Design the cutter for a robotic lawn mower: a 360 mm circle at 2,800 rpm, driven from above, clockwise as seen from there, with about 0.5 N m, in wet grass with the odd stone. It mounts under a hub face 52 mm across with a 21.9 mm pilot, 2.5 mm long, and four M5 threads on a 38 mm circle; the hub's own centre screw hangs 6.3 mm below that face and must not touch the grass first. The surrounding guard has 185 mm inside radius. The motor's brake stops 0.0037 kg m² in 1.8 s, of which hub and rotor make up about 0.0001, and 2 s is the legal limit. Two thousand machines a year need one each.

The brake sets the weight. A star with four arms, tapering from 60 to 32 mm, has about 0.0036 kg m² in 1.5 mm sheet, which just uses the 1.8 s. In 2 mm it would take about 2.4 s.

Each arm steps down 9 mm from a radius of 75 mm, at 20°, so at rest the tips lie 4 mm below the centre screw. The step costs stress. At 2,800 rpm the arm beyond it pulls with about 430 N, 9 mm below the root. With the step's own share that bends the inner fold with 4.3 N m, or some 220 N/mm² on 19 mm³. Steel 420, hardened tough, carries this and resists rust. These figures are for a stiff arm, but the thin sheet gives. At speed the arm tilts up by about 0.04 rad at the inner fold, which eases the bending there to about 3 N m and lifts the tips some 5 mm, to just above the centre screw. The inner end of the ground edge rises less than 3 mm, so it still cuts the grass over 1 mm below the screw before the screw passes over it.

The outline is cut by laser, since the volume doesn't pay for a press tool, and the arms are joggled before hardening. Last, each leading edge is ground to 25° from 114 mm outward, on the flat end of the arm.

CAD program (OpenSCAD, mm):

```openscad
// Blade.

$fn = 96;
eps = 0.01;

BLADE_R = 180;
BLADE_T = 1.5;
BLADE_DISH = 9;
BLADE_BEND_R = 3;
BLADE_SLOPE = 20;
BLADE_KNEE = 75;
BLADE_ROOT_W = 60;
BLADE_TIP_W = 32;
BLADE_BEVEL = 25;
BLADE_EDGE_FROM = 114;
BLADE_PILOT = 22;
BLADE_PCD = 38;
BLADE_HOLE = 5.5;

function unit(v) = v / norm(v);
function xy(c) = [c[0], c[1]];
function polar(radius, angle) = radius * [cos(angle), sin(angle)];

// The points of one corner (x, y, radius) between its neighbours.
function corner_points(before, corner, after) =
    let (
        p = xy(corner),
        radius = corner[2],
        come = unit(p - xy(before)),
        go = unit(xy(after) - p),
        turn = atan2(come[0] * go[1] - come[1] * go[0], come * go),
        side = sign(turn),
        heading = atan2(come[1], come[0]),
        reach = radius * abs(tan(turn / 2)),
        centre = p - come * reach + side * radius * [-come[1], come[0]],
        steps = ceil($fn * abs(turn) / 360)
    )
    radius == 0 ? [p] :
    [for (i = [0 : steps]) centre + side * polar(radius, heading + turn * i / steps - 90)];

// A face inside anticlockwise corners (x, y, radius).
module outline(corners) {
    n = len(corners);
    polygon([
        for (k = [0 : n - 1])
            each corner_points(corners[(k + n - 1) % n], corners[k], corners[(k + 1) % n])
    ]);
}

BLADE_RUN = BLADE_DISH / tan(BLADE_SLOPE);
BLADE_TIP = sqrt(pow(BLADE_R, 2) - pow(BLADE_TIP_W / 2, 2));

module blade_plan(tip) {
    arm = [
        [BLADE_ROOT_W / 2, -BLADE_ROOT_W / 2, 18],
        [tip, -BLADE_TIP_W / 2, 0],
        [tip, BLADE_TIP_W / 2, 0]
    ];
    outline([
        for (a = [0 : 90 : 270], c = arm)
            [c[0] * cos(a) - c[1] * sin(a), c[0] * sin(a) + c[1] * cos(a), c[2]]
    ]);
}

// The dished strip that the arm along +x is cut from.
module strip() {
    t = BLADE_T;
    r = BLADE_BEND_R;
    shift = t * tan(BLADE_SLOPE / 2);
    rotate([90, 0, 0])
        linear_extrude(90, center = true)
            outline([
                [0, BLADE_DISH, 0],
                [BLADE_KNEE, BLADE_DISH, r],
                [BLADE_KNEE + BLADE_RUN, 0, r + t],
                [BLADE_R, 0, 0],
                [BLADE_R, t, 0],
                [BLADE_KNEE + BLADE_RUN + shift, t, r],
                [BLADE_KNEE + shift, BLADE_DISH + t, r + t],
                [0, BLADE_DISH + t, 0]
            ]);
}

// The cutter for the leading edge of the arm along +x, from its inner end to the tip.
module bevel() {
    t = BLADE_T;
    root = BLADE_ROOT_W / 2;
    start = [
        BLADE_EDGE_FROM,
        -root + (root - BLADE_TIP_W / 2) * (BLADE_EDGE_FROM - root) / (BLADE_TIP - root)
    ];
    along = [BLADE_TIP, -BLADE_TIP_W / 2] - start;
    translate([start[0], start[1], 0])
        rotate([0, 0, atan2(along[1], along[0])])
            rotate([90, 0, 90])
                linear_extrude(BLADE_R)
                    polygon([
                        [-1, -tan(BLADE_BEVEL)],
                        [2 * t / tan(BLADE_BEVEL), 2 * t],
                        [-1, 2 * t]
                    ]);
}

// A star of four dished arms; the tips' underside is at z = 0, and each leading edge is bevelled.
module blade() {
    difference() {
        intersection() {
            union()
                for (a = [0 : 90 : 270])
                    rotate([0, 0, a]) strip();
            translate([0, 0, -eps])
                linear_extrude(20) blade_plan(BLADE_TIP);
        }
        for (a = [0 : 90 : 270])
            rotate([0, 0, a]) bevel();
        cylinder(h = 20, r = BLADE_PILOT / 2 + 0.1);
        for (a = [45 : 90 : 315])
            translate(polar(BLADE_PCD / 2, a))
                cylinder(h = 20, d = BLADE_HOLE);
    }
}

blade();
```
